This is the back cover of the tower that holds a measuring machine's ram. Datum: the ram's axis at the cover's lower edge; x right, y back, z up; mm.

- Top plate: 196.96 wide, rear edge at y 380.5, rear corner radii 12.2, top at z 1120; M4 threads in its sides at y 115 and 345, z 1113.
- The front cover, 200 wide outside, ends at y 86.
- A shoulder cover on each side has its ridge at x ±100, z 360. Behind it a lip, outer face at x ±98.5, has M3 nuts at y 115 and 345, z 377.
- The shoulders' rear walls, outer face at y 382, end at x ±84.8 and reach down to z 82; the gap between them must be closed.
- It travels with the carriage, and comes off for service; 60 a year.

Top plate and shoulder lips already form a frame, so the cover can be one thin skin round three sides: 1.52 mm sheet with two rolled corners that follow the plate's 12.2 mm radius. Aluminium keeps it at about 2.6 kg. Steel would weigh 7.6 kg, all of it moved with the carriage.

The sides run from y 86, where the front cover ends, to y 382. Their lower edge lies at z 363, 3 mm above the shoulders' ridges, so paint and tolerance don't make them bind.

The rear wall continues down as a tongue to z 82 and closes the gap between the shoulders. It is 168.6 mm wide, which leaves 0.5 mm on each side. With the tongue in the same sheet there is no extra panel to fit.

Four M4 screws hold it at the top and four M3 at the lips, all from outside, and it pulls off straight back.

CAD program (CadQuery, mm):

```python
"""Rear shell."""

import cadquery as cq

CLEAR = {3: 3.4, 4: 4.5, 5: 5.5, 6: 6.6, 8: 9, 10: 11}  # ISO 273, medium
SHEET = 1.52
COVER_W = 200
COVER_H = 1120
CORNER_R = 12.2
SHOULDER_Y = (86, 382)
SHOULDER_Z = 82
SHOULDER_RIDGE = 360
HEAD_T = 14
HEAD_Z = COVER_H - HEAD_T
REAR_SHELL_SCREWS = (115, 345)
LIP_SCREWS = (115, 345)

LIP_SCREW_Z = SHOULDER_RIDGE + 17

half, (front, rear) = COVER_W / 2, SHOULDER_Y
tongue = half - CORNER_R - SHEET - 2


def block(width, depth, r):
    """An upright block from the front edge back, with its rear corners rounded."""
    bottom = SHOULDER_RIDGE + 3
    return (
        cq.Workplane("XY", origin=(0, front, bottom))
        .box(width, depth, COVER_H - bottom, centered=(True, False, False))
        .edges("|Z and >Y")
        .fillet(r)
    )


def drill(ys, z, d):
    """Holes along x through both sides."""
    return (
        cq.Workplane("YZ", origin=(-half, 0, 0))
        .pushPoints([(y, z) for y in ys])
        .circle(d / 2)
        .extrude(COVER_W)
    )


shell = block(COVER_W, rear - front, CORNER_R + SHEET).cut(
    block(COVER_W - 2 * SHEET, rear - SHEET - front, CORNER_R)
)
shell = shell.union(
    cq.Workplane("XY", origin=(0, rear - SHEET, SHOULDER_Z))
    .box(2 * tongue, SHEET, COVER_H - SHOULDER_Z, centered=(True, False, False))
)
shell = shell.cut(drill(REAR_SHELL_SCREWS, HEAD_Z + HEAD_T / 2, CLEAR[4]))
shell = shell.cut(drill(LIP_SCREWS, LIP_SCREW_Z, CLEAR[3]))

result = shell
```
